- Covers a pool cleaner's wheel, keeps its bearing in, and shows from the deck that the wheel turns.
- Datum: the wheel's inner face, on the axle; heights outward, in mm.
- Wheel, dark: face at height 24 from radius 18 to 24, rising to 27 at radius 82.5. Boss 36 across, up to 27, with a 30 bore and three slots, 7 wide and 3 deep, 120 degrees apart.
- Bearing in that bore: outer face at 25.5.
- Axle clip, which stands still while this part turns: collar 18 across up to 27.4, head 31 across from 30.7 to 33.3. A flat blade must get under its head.
- Room outward: to height 50.
- 12.5 rpm; knocks against pool walls; sun and chlorine.
- 80,000 a year.

White ASA stays white in the sun and shows well on the dark wheel. Four broad arms, reaching out to about 80 mm, make the turning visible where a plain disc would not.

The cap is a 2 mm shell whose underside follows the wheel's face 0.1 mm clear. Its flanks slope at 18 degrees and the face falls about 3 mm toward the rim, so a wall glances off and the mould opens freely.

In the middle a spigot 29.8 mm across enters the wheel's bore and ends 0.1 mm from the bearing, which is then shut in. Three keys, 7.08 mm wide in the 7 mm slots, turn the cap with the wheel and grip lightly.

Since the clip stands still, its head sits in a recess with 0.3 mm below it and 0.5 mm around it, and its collar passes a 22 mm hole. A notch 7 mm wide leads a blade under the head. Its slope alone would fail: it meets the recess at height 30.8, above the head's underside at 30.7, and the 0.3 mm below the head won't take a screwdriver's blade 0.8 mm thick. So the notch is sunk to height 29.4 from radius 13 to 17, over its whole width. The blade goes in steeply, through the 1.5 mm between the head's edge and the sunken part's end, and has 1.3 mm under the head; then it levers on the slope. The sunken part's outer end is round, which leaves 1 mm of plastic outside it, as there is below it.

CAD program (CadQuery, mm):

```python
"""Hubcap."""

import math
import cadquery as cq

RIM_R = 82.5
WHEEL_W = 27
DISH = 3
BOSS_D, KEYS, KEY_W, KEY_H = 36, 3, 7, 3
WHEEL_BEARING_D = 30
WHEEL_BEARING_W = 24
WHEEL_LIP = 1.5
CAP_ARMS = 4
CAP_R = 81
CAP_TIP_HALF = 21.8
CAP_CROTCH = 41
CAP_TOP, CAP_DROP, CAP_WALL, CAP_FLANK, CAP_EDGE_R = 33, 3.5, 2, 18, 1.5
CAP_RING_R, CAP_HOLE_D, PRY_W, PRY_R = 30, 22, 7, 25
PRY_SINK, PRY_SINK_FROM_R, PRY_SINK_TO_R = 1, 13, 17  # the notch's sunken part, below the recess's floor
CLIP_D, CLIP_T = 31, 2.4


def corners(points, z):
    """A closed wire at height z through points (x, y, corner radius)."""
    ends = []
    for before, at, after in zip(points[-1:] + points[:-1], points, points[1:] + points[:1]):
        corner, radius = cq.Vector(at[0], at[1], z), at[2]
        a = (cq.Vector(before[0], before[1], z) - corner).normalized()
        b = (cq.Vector(after[0], after[1], z) - corner).normalized()
        half = a.getAngle(b) / 2
        reach = radius / math.tan(half)
        middle = corner + (a + b).normalized() * (radius * (1 / math.sin(half) - 1))
        ends.append((corner + a * reach, middle, corner + b * reach))
    edges = []
    for end, following in zip(ends, ends[1:] + ends[:1]):
        edges.append(cq.Edge.makeThreePointArc(*end))
        edges.append(cq.Edge.makeLine(end[-1], following[0]))
    return cq.Wire.assembleEdges(edges)


def polar(radius, degrees):
    return radius * math.cos(math.radians(degrees)), radius * math.sin(math.radians(degrees))


def inset(points, by):
    """A counter-clockwise outline moved inward."""
    moved = []
    for before, at, after in zip(points[-1:] + points[:-1], points, points[1:] + points[:1]):
        a = cq.Vector(at[0] - before[0], at[1] - before[1], 0).normalized()
        b = cq.Vector(after[0] - at[0], after[1] - at[1], 0).normalized()
        shift = by / (1 + a.dot(b))
        radius = max(at[2] - math.copysign(1, a.cross(b).z) * by, 0.8)
        moved.append((at[0] - (a.y + b.y) * shift, at[1] + (a.x + b.x) * shift, radius))
    return moved


DISH_R = 24


def star(depth):
    """The hubcap's outer form, or what lies depth inside it."""
    points = []
    tip = math.degrees(math.asin(CAP_TIP_HALF / CAP_R))
    for k in range(CAP_ARMS):
        angle = k * 360 / CAP_ARMS
        points += [
            (*polar(CAP_R, angle - tip), 5.6),
            (*polar(CAP_R + 1.2, angle), 60),
            (*polar(CAP_R, angle + tip), 5.6),
            (*polar(CAP_CROTCH, angle + 180 / CAP_ARMS), 3),
        ]
    base = WHEEL_W - DISH - 0.5
    height = CAP_TOP - WHEEL_W + DISH + 1 - depth
    narrowing = height * math.tan(math.radians(CAP_FLANK))
    flanks = cq.Solid.makeLoft(
        [corners(inset(points, depth), base), corners(inset(points, depth + narrowing), base + height)],
        True,
    )
    top, rim = CAP_TOP - depth, CAP_R + 4
    dome = (
        cq.Workplane("XZ")
        .moveTo(0, 0)
        .lineTo(0, top)
        .lineTo(CLIP_D / 2 + 3, top)
        .tangentArcPoint((rim, top - CAP_DROP), relative=False)
        .lineTo(rim, 0)
        .close()
        .revolve(360, (0, 0, 0), (0, 1, 0))
    )
    form = cq.Workplane(obj=flanks).intersect(dome)
    if not depth:
        # the dome's outer edge
        form = (
            form.edges()
            .filter(lambda e: e.BoundingBox().zmin > base + 1 and e.BoundingBox().zmax < top - 0.1)
            .fillet(CAP_EDGE_R)
        )
    return form


def dish(lift):
    """All that lies behind the wheel's outer face, moved out by lift."""
    slope = DISH / (RIM_R - DISH_R)
    return (
        cq.Workplane("XZ")
        .polyline([
            (0, -40),
            (150, -40),
            (150, WHEEL_W + (150 - RIM_R) * slope + lift),
            (DISH_R, WHEEL_W - DISH + lift),
            (0, WHEEL_W - DISH + lift),
        ])
        .close()
        .revolve(360, (0, 0, 0), (0, 1, 0))
    )


floor = CAP_TOP - CLIP_T - 0.2
cap = star(0).cut(star(CAP_WALL)).cut(dish(0.1))

# the cup under the clip's head, with a spigot that holds the bearing in
seat, spigot = WHEEL_LIP + WHEEL_BEARING_W + 0.1, WHEEL_BEARING_D / 2 - 0.1
cup = (
    cq.Workplane("XZ")
    .polyline([
        (CAP_HOLE_D / 2, floor - CAP_WALL),
        (spigot - 1.8, floor - CAP_WALL),
        (spigot - 1.8, seat),
        (spigot - 0.4, seat),
        (spigot, seat + 0.4),
        (spigot, floor - CAP_WALL),
        (BOSS_D / 2, floor - CAP_WALL),
        (BOSS_D / 2 + 0.1, CAP_TOP - 1),
        (CAP_HOLE_D / 2, CAP_TOP - 1),
    ])
    .close()
    .revolve(360, (0, 0, 0), (0, 1, 0))
)
keys = (
    cq.Workplane("XY", origin=(0, 0, WHEEL_W - KEY_H))
    .polarArray(BOSS_D / 2 - 1.45, 0, 360, KEYS)
    .rect(2.3, KEY_W + 0.08)
    .extrude(floor - CAP_WALL - WHEEL_W + KEY_H + 0.5)
)
recess = cq.Workplane("XY", origin=(0, 0, floor)).circle(CLIP_D / 2 + 0.5).extrude(4)
cap = cap.union(cup).union(keys).cut(recess)

# ring groove, and the notch for a blade under the clip
groove = (
    cq.Workplane("XY", origin=(0, 0, CAP_TOP - 0.6))
    .circle(CAP_RING_R + 0.5)
    .circle(CAP_RING_R - 0.5)
    .extrude(2)
)
notch = (
    cq.Workplane("XZ")
    .polyline([
        (-PRY_R, CAP_TOP - 0.7),
        (-CLIP_D / 2 - 3, CAP_TOP - 1),
        (-CLIP_D / 2, floor + 0.2),
        (-CLIP_D / 2 + 1, CAP_TOP + 1),
        (-PRY_R, CAP_TOP + 1),
    ])
    .close()
    .extrude(PRY_W / 2, both=True)
)
cap = cap.cut(groove).cut(notch)

# the notch is sunk under the head's edge, to take a blade 0.8 thick; its round end leaves 1 mm of the cup's wall
sink_plane = cq.Workplane("XY", origin=(0, 0, floor - PRY_SINK))
sink = (
    sink_plane.center(-PRY_SINK_FROM_R - 3, 0)
    .rect(6, PRY_W)
    .extrude(4)
    .intersect(cq.Workplane("XY", origin=(0, 0, floor - PRY_SINK)).circle(PRY_SINK_TO_R).extrude(4))
)
result = cap.cut(sink)
```
